- Floor under a walking robot's control computer. It keeps leads and fingers off the solder side.
- The computer is a bare board, 86.4 mm long and 54.6 mm wide, under 40 g. Corner radii are 12.7 mm at the front end and 6.35 mm at the rear.
- From the board's centre, 3.2 mm holes lie 37.4 mm forward at ±20.95 mm, and 28.6 mm rearward at ±24.1 mm.
- Solder tails project 2 mm below the board.
- Underneath, four flat 8 mm spacers stand on the same hole positions. M3 screws pass through spacer, tray and board.
- The robot walks indoors on dry floors.
- Quantity: one a year.

The solder side needs a closed floor that never touches the tails. Loads are trivial, so a thin print in carbon-fibre-filled PLA does, laid flat with its pads up and no support.

The plate is 2 mm thick and follows the board's outline with a 0.8 mm rim all round, so the board's edge never overhangs it. The corner radii grow by the same 0.8 mm.

Four pads, 6.4 mm across, rise 3 mm above the plate. That leaves 1 mm under the 2 mm solder tails. The pads stand directly over the spacers, so the screws clamp a solid column and don't bend the plate. Their 3.4 mm holes clear the M3 screws.

CAD program (OpenSCAD, mm):

```openscad
// Computer tray.

$fn = 96;

M3_CLEAR = 3.4;
TRAY_THICK = 2;
TRAY_RIM = 0.8;
TRAY_PAD = 3;  // 1 under the solder tails of the computer's jack, USB socket and header
COMPUTER_SIZE = [54.6, 86.4];
COMPUTER_CORNERS = [12.7, 6.35];
COMPUTER_HOLES = [for (p = [[20.95, -37.4], [24.1, 28.6]], side = [-1, 1]) [side * p[0], p[1]]];  // BeagleBone pattern
eps = 0.01;

module computer_outline(rim) {
    hull()
        for (side = [-1, 1], end = [0, 1]) {
            corner = COMPUTER_CORNERS[end];
            translate([side * (COMPUTER_SIZE[0] / 2 - corner),
                       (2 * end - 1) * (COMPUTER_SIZE[1] / 2 - corner)])
                circle(corner + rim);
        }
}

module computer_tray() {
    difference() {
        union() {
            linear_extrude(TRAY_THICK)
                computer_outline(TRAY_RIM);
            for (p = COMPUTER_HOLES)
                translate(p)
                    cylinder(r = 3.2, h = TRAY_THICK + TRAY_PAD);
        }
        for (p = COMPUTER_HOLES)
            translate([p[0], p[1], -eps])
                cylinder(d = M3_CLEAR, h = TRAY_THICK + TRAY_PAD + 2 * eps);
    }
}

computer_tray();
```
